- Job: top half of a 5 kV insulation tester's case. 5,000 a year, V-0, dusty workshops.
- Datum: case centre, z up from the table; face at z 67.
- Lower half: 157 x 190 at seam z 37, plus seven ribs a side, 1.6 proud, and a rear bulge 141 wide, 3.6 proud; tongue 1 thick, 2.5 high, 1.35 in; towers end at z 49, at (±67.5, ±84).
- Control board: top at z 49, seven 2.9 mm screws.
- Window: pane 113 x 65, 2 high, at (0, 14.5); flange 5 wide, 2 thick, with eight 2.6 mm holes; 100 N push.
- Knob: 41.4 across, at (36, -57), shaft 7.8. Its lug, at radius 16, brings 2 N m at both ends of 157.5 degrees. Two sprung 4 mm balls below must click every 22.5. They ride in a detent disc, 37.6 across, its hub 3 thick, held on the shaft by a 0.7 E-ring. Under it a switch rotor, 42 across, top at z 53.1, stands on sprung wipers on the board.
- Key plungers: 3.5 across, at (-31.7, -73), (-45.2, -57), (-18.2, -57). Lamp at (-45.2, -73).
- Socket sleeves: 10.4 x 24.5, x -41 to 7 at 16 pitch, y 83.8; 40 N; 25 mm creepage. Under each, an M3 stud with two nuts and a solder tag 4 wide.
- Charge jack: nose 7, at (42.5, 83).
- Adhesive films cover controls and sockets.

So many neighbours meet here that one moulding in V-0 ABS is the cheapest way to hold their positions. Walls are 2.5 mm, and everything draws straight up or down.

The knob's well is 43 mm across. Its floor carries a bush and a stop rib 3 mm wide; 2 N m at 16 mm radius is 125 N. Under the floor are 16 teeth, between radii 19 and 21 mm, so the balls find a valley every 22.5 degrees.

Each sleeve sits in its own well, on a 2 mm web. The well continues below as a collar round the nuts. Neighbouring collars are separate, so a surface path between tags climbs 24 mm, crosses 2.4 and descends 24.

The window comes from below, under a 2 mm ledge. Eight 2 mm posts are heat-staked over its flange. The model shows them with their heads formed; they are moulded straight, 5.2 mm long.

The films lie in shallow recesses. Under the keys the seat is 0.5 mm deeper, so the film can move. Flared holes lead in the plungers and the lamp. Bosses for the board and the case screws end at z 49.

The model, in build123d:

```python
"""Front shell."""

from build123d import *

WIDTH, LENGTH, CORNER, DRAFT = 157, 190, 5, 3
SEAM_Z = 37
FACE_Z = 67
SEAM_GAP = 0.3
WALL, INNER_WALL, THIN, CORE_DRAFT, PLAY = 2.5, 2, 1.6, 0.5, 0.2
LAP = 2.5
LIP = 1.15
GATE_ROOM = 0.8  # the gap beside a gate, whose vestige stands up to 0.5 proud
RIBS, RIB_PITCH, RIBS_Y = 7, 16.2, -3
RIB_WIDTH, RIB_RISE, RIB_X, RIB_EDGE = 10.6, 1.6, 65.4, 2
RIB_FLANK = 0.6  # ribs are cored to this share of the wall from their flanks, which keeps the wall even
DECK, DECK_AT, DECK_RISE, DECK_EDGE = (141, 29.6, 4.5), (0, 83.8), 2.5, 1.8
DECK_Z = FACE_Z + DECK_RISE
FILM = 0.5
KEY_FILM = 0.254
EMBOSS = 0.35
FACE_SEAT_Z, PANEL_SEAT_Z, DECK_SEAT_Z, DECK_Y = FACE_Z - FILM, FACE_Z - EMBOSS, DECK_Z - 0.7, DECK_AT[1]
SOCKET_PANEL, SOCKET_PANEL_AT = (96.4, 19.6, 1), (-16.8, DECK_Y)
INLET_PANEL, INLET_PANEL_AT = (30, 19.6, 1), (50, DECK_Y)
NAME_STRIP, NAME_STRIP_AT = (130, 12.2, 0.8), (0, 64)
PANEL_LEFT, PANEL_R, PANEL_CORNER = -65, 29, 0.5
KNOB_AT = (36, -57)
KNOB_D = 41.4
POSITIONS, STEP, OFF_ANGLE = 8, 22.5, 247.5
TRAVEL = (POSITIONS - 1) * STEP
WELL_D = KNOB_D + 2 * GATE_ROOM
WELL_Z = FACE_Z - 6
BUSH_BORE, BUSH_D, BUSH_Z, WELL_UNDER_Z = 8, 11, WELL_Z + 1, WELL_Z - INNER_WALL
STOP_R = 16
STOP_WIDTH = 3
STOP_RISE = 2.9
LUG_ANGLE = 90
LUG_ARC = 25
TOOTH_TIP_R, TOOTH_ROUND, VALLEY_R = 19, 0.5, 21  # pointed, greased teeth
DISC_T = 3
BALL_D = 4
BUSH_END_Z, END_PLAY = WELL_UNDER_Z - 0.3, 0.3  # the wipers hold the disc's hub up against the bush
DISC_Z = BUSH_END_Z - DISC_T
CLIP_T = 0.7
CLIP_Z = DISC_Z - END_PLAY - CLIP_T
SHAFT_END_Z = CLIP_Z - 1.2
ROTOR_GAP = 2.5
ROTOR_Z = SHAFT_END_Z - 2 * PLAY - THIN
BALL_Z = ROTOR_Z + THIN + (BALL_D + PLAY) / 2  # the rotor closes the balls' channels
BOARD_Z = ROTOR_Z - ROTOR_GAP
CONTROL_SCREWS, INLET_SCREWS = [(-55, 59), (-32, -43), (55, -32), (-55, -83), (55, -83)], [(29, 89), (56, 89)]
CASE_SCREWS = [(x, y) for x in (-67.5, 67.5) for y in (-84, 84)]
PILOT = 2.4
BOSS_D = 6.4
KEY, TEST_KEY = (9.4, 7.6, 1), 12
TEST_AT, KEY_SPREAD = (-31.7, -73), 13.5
KEYS_AT = [(TEST_AT[0] + side * KEY_SPREAD, KNOB_AT[1]) for side in (-1, 1)]
KEYS = {"light": (KEY, KEYS_AT[0]), "hold": (KEY, KEYS_AT[1]), "test": (TEST_KEY, TEST_AT)}
KEY_MARGIN, KEY_RECESS = 3, 0.5  # the film is free of the shell so far round each key
LAMP_AT, LAMP_HOLE, LAMP_WINDOW = (KEYS_AT[0][0], TEST_AT[1]), 3.2, 6  # a clear patch of film seals the hole
PLUNGER_HOLE = 4.2
DISPLAY_AT, RECESS, RECESS_Z, RECESS_DRAFT, COVE = (0, 14.5), (123.4, 75.6, 6.5), FACE_Z - 4, 15, 3.5
WINDOW = (113, 65, 2)
LEDGE_Z, WINDOW_FLANGE = RECESS_Z - INNER_WALL, 5
POST_D, POST_HEAD, POST_HEAD_T = 2, 4, 0.8  # posts of the shell, heat-staked over the window's flange
POST_X, POST_Y = [(across + WINDOW_FLANGE) / 2 for across in WINDOW[:2]]
POSTS = [(side * x, side * y) for side in (-1, 1) for x, y in [(POST_X, 0), *[(x, POST_Y) for x in (-40, 0, 40)]]]
SOCKET_PITCH, SOCKET_X = 16, -41
SOCKETS = [(SOCKET_X + k * SOCKET_PITCH, DECK_Y) for k in range(4)]
SLEEVE_D = 10.4
SLEEVE_LENGTH = 24.5
SLEEVE_RELIEF, SLEEVE_RELIEF_DEPTH = (2.5, SLEEVE_D + 2 * GATE_ROOM, 0.5), 1.2  # across each well, for the gate on the sleeve's side, near its top
SPIGOT, SPIGOT_LENGTH = (7.6, 6.4, 1.5), 2  # keys the sleeve in its well while the nuts are tightened
CONTACT_HOLE = 3.2
SLEEVE_Z = DECK_Z - SLEEVE_LENGTH
NUT_Z = SLEEVE_Z - INNER_WALL
TAG_WIDTH = 4
TAG_REACH = 9
COLLAR_BORE, COLLAR_Z = 10.2, NUT_Z - 7.5  # a collar shrouds the nuts, and its slot keys the tag
SOCKET_PADS = [(x, y - TAG_REACH) for x, y in SOCKETS]
INLET_AT, INLET_WELL, INLET_HOLE, INLET_Z = (42.5, 83), 10.5, 7.4, DECK_Z - 5.5


def grown(size, by):
    """A size in plan, larger all round."""
    return (size[0] + 2 * by, size[1] + 2 * by, max(size[2] + by, 0.3)) if isinstance(size, tuple) else size + 2 * by


def pad(size, z0, z1, *places, taper=0, mode=Mode.ADD):
    """Sketches a size at each place and extrudes it from z0 to z1, narrowing by the taper."""
    with BuildSketch(Plane.XY.offset(z0)) as plan:
        with Locations(*places or [(0, 0)]):
            RectangleRounded(*size) if isinstance(size, tuple) else Circle(size / 2)
    return extrude(plan.sketch, amount=z1 - z0, taper=taper, mode=mode)


def pocket(size, z0, z1, *places, taper=0):
    pad(size, z0, z1, *places, taper=taper, mode=Mode.SUBTRACT)


def hull(height, deck_rise, inset=0):
    """Half the case as a solid that stands on the seam: body, deck and ribs. With an inset, the room inside."""
    top, flank = height + RIB_RISE - inset, RIB_FLANK * inset
    reach = WIDTH / 2 + RIB_RISE - inset - RIB_X - flank
    with BuildPart() as rib:
        with Locations((RIB_X + flank, 0)):
            Box(reach, RIB_WIDTH - 2 * flank, top, align=(Align.MIN, Align.CENTER, Align.MIN))
        draft(rib.faces().sort_by(Axis.X)[-1], Plane.XY, DRAFT)
        fillet(rib.edges().group_by(Axis.Z)[-1].sort_by(Axis.X)[-1], CORNER + RIB_RISE - inset)
        fillet(rib.edges().filter_by_position(Axis.Z, 1, top + 1), RIB_EDGE)
    with BuildPart() as deck:
        plan = grown(DECK, -inset)
        with BuildSketch(), Locations(DECK_AT):
            Rectangle(*plan[:2])
        extrude(amount=height + deck_rise - inset, taper=DRAFT)
        fillet(deck.edges().group_by(Axis.Z)[1], plan[2])
        fillet(deck.edges().group_by(Axis.Z)[-1], DECK_EDGE - inset / 4)
    with BuildPart() as body:
        with BuildSketch():
            Rectangle(WIDTH - 2 * inset, LENGTH - 2 * inset)
        extrude(amount=height - inset, taper=DRAFT)
        fillet(body.edges().filter_by_position(Axis.Z, 1, top), CORNER - inset)
        add(deck.part)
        with Locations((0, RIBS_Y)), GridLocations(0, RIB_PITCH, 1, RIBS), PolarLocations(0, 2):
            add(rib.part)
    return body.part


def rim(inset):
    """The outline of the seam, further in."""
    with BuildSketch() as plan:
        RectangleRounded(*grown((WIDTH, LENGTH, CORNER), -inset))
        with Locations(DECK_AT):
            RectangleRounded(*grown(DECK, -inset))
        with Locations((0, RIBS_Y)), GridLocations(0, RIB_PITCH, 1, RIBS):
            RectangleRounded(WIDTH + 2 * (RIB_RISE - inset), RIB_WIDTH - 2 * RIB_FLANK * inset, RIB_EDGE)
    return plan.sketch


def studs(d, head, head_t, z, grip, places, staked):
    """Studs down from z through what they grip: with their heads or, as moulded, long enough to form them."""
    pad(d, z, z - grip - (0 if staked else head_t * (head / d) ** 2), *places)
    if staked:
        pad(head, z - grip, z - grip - head_t, *places)


def detent_star():
    """The room inside the ring of detent teeth."""
    with BuildPart() as star:
        with BuildSketch(Plane((*KNOB_AT, SHAFT_END_Z))):
            Polygon(*[Vector(TOOTH_TIP_R if k % 2 else VALLEY_R, 0).rotate(Axis.Z, OFF_ANGLE + k * STEP / 2)
                      for k in range(round(720 / STEP))], align=None)
            fillet(vertices(), TOOTH_ROUND)
        extrude(amount=WELL_UNDER_Z - SHAFT_END_Z)
        draft(star.faces().filter_by(Plane.XY, reverse=True), Plane.XY.offset(BALL_Z), CORE_DRAFT)
    return star.part


def control_panel(play=0):
    with BuildSketch() as plan:
        with Locations(KNOB_AT):
            Circle(PANEL_R + play)
            Rectangle(KNOB_AT[0] - PANEL_LEFT + play, 2 * (PANEL_R + play), align=(Align.MAX, Align.CENTER))
        fillet(plan.vertices().group_by(Axis.X)[0], PANEL_CORNER + play)
    return plan.sketch


staked = True

rim_z, ceiling_z, deck_under_z = SEAM_Z + SEAM_GAP, FACE_Z - WALL, DECK_Z - WALL
with BuildPart() as shell:
    add(Pos(Z=rim_z) * hull(FACE_Z - rim_z, DECK_RISE))
    add(Pos(Z=rim_z) * hull(FACE_Z - rim_z, DECK_RISE, WALL), mode=Mode.SUBTRACT)
    extrude(Pos(Z=SEAM_Z) * rim(LIP), amount=LAP, mode=Mode.SUBTRACT)  # rebate for the rear shell's tongue

    # seats of the overlays
    pocket(grown(SOCKET_PANEL, PLAY), DECK_SEAT_Z, DECK_Z, SOCKET_PANEL_AT)
    pocket(grown(INLET_PANEL, PLAY), DECK_SEAT_Z, DECK_Z, INLET_PANEL_AT)
    pocket(grown(NAME_STRIP, PLAY), FACE_SEAT_Z, FACE_Z, NAME_STRIP_AT)
    extrude(Pos(Z=PANEL_SEAT_Z) * control_panel(PLAY), amount=FILM, mode=Mode.SUBTRACT)

    # coved display recess
    pad(grown(RECESS, INNER_WALL), ceiling_z, LEDGE_Z, DISPLAY_AT, taper=2 * RECESS_DRAFT)
    pocket(RECESS, FACE_Z, RECESS_Z, DISPLAY_AT, taper=RECESS_DRAFT)
    fillet(shell.edges(Select.LAST).group_by(Axis.Z)[0], COVE)
    pocket(grown(WINDOW, PLAY), LEDGE_Z, RECESS_Z, DISPLAY_AT)
    studs(POST_D, POST_HEAD, POST_HEAD_T, LEDGE_Z, INNER_WALL, [Vector(at) + DISPLAY_AT for at in POSTS], staked)

    # knob well with its bush and stop rib, and the detent teeth under it
    pad(grown(WELL_D, INNER_WALL), ceiling_z, WELL_UNDER_Z, KNOB_AT, taper=CORE_DRAFT)
    pad(grown(2 * VALLEY_R, INNER_WALL), WELL_UNDER_Z, SHAFT_END_Z, KNOB_AT, taper=CORE_DRAFT)
    pocket(WELL_D, FACE_Z, WELL_Z, KNOB_AT, taper=CORE_DRAFT)
    add(detent_star(), mode=Mode.SUBTRACT)
    pad(BUSH_D, BUSH_END_Z, BUSH_Z, KNOB_AT)
    pocket(BUSH_BORE, BUSH_END_Z, BUSH_Z, KNOB_AT)
    with BuildSketch(Location((*KNOB_AT, WELL_Z), OFF_ANGLE + LUG_ANGLE + LUG_ARC) * Plane.XZ.location):
        with Locations((STOP_R, STOP_RISE / 2)):
            Rectangle(STOP_WIDTH, STOP_RISE)
    revolve(axis=Axis((*KNOB_AT, 0), (0, 0, 1)), revolution_arc=360 - TRAVEL - LUG_ARC)

    # recesses under the keys, and holes that lead in the plungers and the lamp
    for size, at in KEYS.values():
        pocket(grown(size, KEY_MARGIN), PANEL_SEAT_Z - KEY_RECESS, FACE_Z, at)
        pocket(PLUNGER_HOLE, PANEL_SEAT_Z - KEY_RECESS, ceiling_z, at, taper=-RECESS_DRAFT)
    pocket(LAMP_WINDOW + PLAY, PANEL_SEAT_Z - KEY_FILM, FACE_Z, LAMP_AT)
    pocket(LAMP_HOLE, PANEL_SEAT_Z - KEY_FILM, ceiling_z, LAMP_AT, taper=-RECESS_DRAFT)

    # wells for the sockets and the inlet
    pad(grown(SLEEVE_D, THIN), deck_under_z, COLLAR_Z, *SOCKETS, taper=CORE_DRAFT)
    pocket(COLLAR_BORE, COLLAR_Z, NUT_Z, *SOCKETS, taper=CORE_DRAFT)
    pocket((TAG_WIDTH + 2 * PLAY, 1.5 * TAG_REACH, 1), COLLAR_Z, NUT_Z, *SOCKET_PADS, taper=CORE_DRAFT)
    pocket(SLEEVE_D + PLAY, DECK_Z, SLEEVE_Z + SPIGOT_LENGTH - PLAY, *SOCKETS, taper=CORE_DRAFT)
    pocket(SLEEVE_RELIEF, DECK_SEAT_Z - SLEEVE_RELIEF_DEPTH, DECK_SEAT_Z, *SOCKETS)
    pocket(grown(SPIGOT, PLAY / 2), SLEEVE_Z, SLEEVE_Z + SPIGOT_LENGTH, *SOCKETS)
    pocket(CONTACT_HOLE, NUT_Z, SLEEVE_Z, *SOCKETS)
    pad(grown(INLET_WELL, THIN), deck_under_z, INLET_Z - THIN, INLET_AT, taper=DRAFT)
    pocket(INLET_WELL, DECK_SEAT_Z, INLET_Z, INLET_AT, taper=DRAFT)
    pocket(INLET_HOLE, INLET_Z - THIN, INLET_Z, INLET_AT)

    # screw bosses
    for x, y in CONTROL_SCREWS + INLET_SCREWS + CASE_SCREWS:
        pad(BOSS_D, deck_under_z if y > DECK_Y - DECK[1] / 2 else ceiling_z, BOARD_Z, (x, y), taper=1)
        pocket(PILOT, BOARD_Z, ceiling_z + 1, (x, y), taper=CORE_DRAFT)

result = shell.part
```
